This end cap closes a small actuator and measures its thrust. Datum: the cap's lower face, on the actuator's axis.

- Above: motor housing, 15.6 x 12.6 mm, centred 1.5 mm off the axis, starting at +3 mm, with a 10.05 mm bore; the motor in it ends at +4 mm and its terminals at +3 mm; beside it, on the offset side, a board's channel runs from 5.3 to 8.5 mm off the axis
- Four M1.6 screws from below on a 9.2 mm square; heads 3 mm across and 1.6 mm high
- Below: a fixed floor at −1 mm, with a 4.5 mm hole down to −5.3 mm; a 2 mm cross pin at −3.1 mm holds the cap
- Thrust: up to 100 N, push and pull, all of it through the measured section
- Sensor: a ring-shaped foil strain gauge, 8 mm outside and 4.6 mm inside, which needs 500 to 1,500 microstrain at full thrust; its lead runs to a board on the offset side
- 500 a year

The gauge's shape suggests a diaphragm between an outer rim and a central foot. The rim is screwed to the housing. The foot, 4.4 mm across, hangs on the cross pin, so no screw clamps or strains the measured section.

The diaphragm is 8.4 mm across and 0.7 mm thick. At 100 N, a ring plate held flat at rim and foot carries about 0.062 × 100 N = 6.2 N mm per mm round the foot, which gives 6 × 6.2 / 0.7² = 76 MPa. It cannot strain sideways there, so that makes (1 − 0.33²) × 76 / 71,700, or about 950 microstrain. The gauge's inner edge sees about 800 and its outer edge about 530 the other way, with nil between them. Less than 0.1 mm in from the outer edge the 530 is already below 500, and a grid is wider than that, so as drawn the cap misses what the gauge needs. The diaphragm must be thinned to 0.6 mm. That raises every strain by (0.7 / 0.6)² = 1.36, to about 1,090 and 720 at the gauge's edges, and the stress at the foot to 104 MPa. The strain then stays above 500 for 0.3 mm in from each edge, and the grids must lie there. At 1.2 mm thick the 950 would fall to about 320.

7075 stays well within its elastic range there. A 0.7 mm spigot centres the cap in the motor's bore. Corner notches sink the screw heads, which leaves 0.3 mm above the floor. A side recess above the diaphragm gives the lead room.

The foot and its cross hole are milled first, while the cap is solid. The recess that leaves the diaphragm comes last.

The part in CadQuery (millimetres):

```python
"""Sensor cap. All thrust passes from its rim to its solid foot through the gauged diaphragm.
The foot hangs on a cross pin, so no screw strains the diaphragm."""

import cadquery as cq

SLIP = 0.04  # comes off a shaft that slides or runs
SMALL_LEAD_IN = 0.15
MICRO_CLEAR = 1.8
FLOOR = 5.5
PIN_SLIP_D = 2.02
ANCHOR_D = 4.5
ANCHOR_PLAY = 0.1
ANCHOR_Z = 3.4
CASE, CASE_RADIUS = (15.6, 12.6), 1.8
CASE_X = 1.5  # the housing's middle, from the actuator's axis
SENSOR_GAP, SENSOR_LENGTH, SENSOR_SPIGOT, FOOT_LENGTH = 1, 3, 0.7, 5.2
DIAPHRAGM = 0.7
DIAPHRAGM_D = 8.4
LEAD_ROOM = 1.4
MOTOR_BORE = 10.05
CHANNEL_X = (5.3, 8.5)
CHANNEL_WIDTH = 8.2
CHANNEL_NECK = 3.2
TIE_PATTERN = (9.2, 9.2)
TIE_NOTCH = (1.6, 0.9)
SENSOR_Z = FLOOR + SENSOR_GAP


def motor_room(bore, depth, width=CHANNEL_WIDTH):
    """The round recess over the diaphragm, and the lead's room beside it, in line with the board's channel in the housing."""
    middle = sum(CHANNEL_X) / 2
    return (
        cq.Workplane("XY")
        .circle(bore / 2)
        .extrude(depth)
        .moveTo(middle / 2, 0)
        .rect(middle, CHANNEL_NECK)
        .extrude(depth)
        .moveTo(middle, 0)
        .slot2D(width, CHANNEL_X[1] - CHANNEL_X[0], 90)
        .extrude(depth)
    )


def corner_notches(pattern, radius, depth):
    """Open corners, in which screw heads lie."""
    reach = 2.5 * radius
    x, y = (size + 2 * (reach - radius) for size in pattern)
    return (
        cq.Workplane("XY")
        .rarray(x, y, 2, 2)
        .rect(2 * reach, 2 * reach)
        .extrude(depth)
        .edges("|Z")
        .fillet(radius)
    )


top = SENSOR_LENGTH + SENSOR_SPIGOT
room_depth = SENSOR_SPIGOT + LEAD_ROOM

case = (
    cq.Workplane("XY")
    .moveTo(CASE_X, 0)
    .rect(*CASE)
    .extrude(SENSOR_LENGTH)
    .edges("|Z")
    .fillet(CASE_RADIUS)
)
rim = cq.Workplane("XY").circle((MOTOR_BORE - SLIP) / 2).extrude(top).faces(">Z").chamfer(SMALL_LEAD_IN)
foot = (
    cq.Workplane("XY")
    .circle((ANCHOR_D - ANCHOR_PLAY) / 2)
    .extrude(-FOOT_LENGTH)
    .faces("<Z")
    .chamfer(SMALL_LEAD_IN)
)
recess = cq.Workplane("XY", origin=(0, 0, DIAPHRAGM)).circle(DIAPHRAGM_D / 2).extrude(top - DIAPHRAGM)
screw_holes = cq.Workplane("XY").rarray(*TIE_PATTERN, 2, 2).circle(MICRO_CLEAR / 2).extrude(top)
pin_hole = (
    cq.Workplane("XZ")
    .center(0, ANCHOR_Z - SENSOR_Z)
    .circle(PIN_SLIP_D / 2)
    .extrude(ANCHOR_D, both=True)
)

result = (
    case.union(rim)
    .union(foot)
    .cut(recess)
    .cut(motor_room(DIAPHRAGM_D, room_depth).translate((0, 0, top - room_depth)))
    .cut(corner_notches(TIE_PATTERN, *TIE_NOTCH))
    .cut(screw_holes)
    .cut(pin_hole)
)
```
